Four round leads, 6 mm in diameter, rise from an underwater vehicle's moving camera head through a window in its 20 mm plastic deck. We need a piece that fills the window and holds the leads, so that the movement below does not reach the wiring above.

The window is 70 × 28 mm with 8 mm corner radii. Measured from its middle along the long centre line, the leads stand at −18, −6, +6 and +18 mm. Their moulded plugs are 15 to 17 mm across and cannot be taken off; they go through the open window first. The head swings 70° each way, and slack loops below leave only a light tug on each lead. Sea water to 300 m. It should go in and out by hand. 20 a year.

The plugs decide the shape: no closed hole of 6 mm can be threaded over them. Each hole therefore has a 2 mm slit out to one long edge, and the rubber opens to let the lead in sideways.

The outline is 70.4 × 28.4 mm, 0.4 mm over the window each way. Pressing it in holds the piece itself, so it needs no screws or glue. It would not surely hold the leads in holes of 6 mm, the same as the jackets: 0.4 mm shared among four closes each by only about 0.1 mm, less than jackets commonly vary. The holes are therefore 5.5 mm, so that each grips its jacket by 0.5 mm. Neighbouring holes leave 6.5 mm of rubber between them.

I cut it by laser from 8 mm rubber sheet. It is a flat profile, and 20 pieces a year would not pay for a mould. Eight millimetres gives the leads some length of grip and is still easy to push into a 20 mm deck.

The part in build123d (millimetres):

```python
"""Lead grommet. Squeezed into the deck, it grips the head's four leads, which are pushed in through its slits."""

from build123d import *

HEAD_WINDOW = (0, -162, 70, 28)
WAY_R = 8
LEAD_D, HEAD_LEADS_X = 6, {"side lamp": -18, "tilt": -6, "low lamp": 6, "camera": 18}
LEAD_GRIP = 0.5  # on diameter: each hole squeezes its jacket
GROMMET_T, GROMMET_SLIT, GROMMET_SQUEEZE = 8, 2, 0.4

width, length = (size + GROMMET_SQUEEZE for size in HEAD_WINDOW[2:])
with BuildPart() as grommet:
    with BuildSketch():
        RectangleRounded(width, length, WAY_R + GROMMET_SQUEEZE / 2)
        with Locations(*((x, 0) for x in HEAD_LEADS_X.values())):
            Circle((LEAD_D - LEAD_GRIP) / 2, mode=Mode.SUBTRACT)
            Rectangle(GROMMET_SLIT, length, align=(Align.CENTER, Align.MIN), mode=Mode.SUBTRACT)
    extrude(amount=GROMMET_T)

result = grommet.part
```
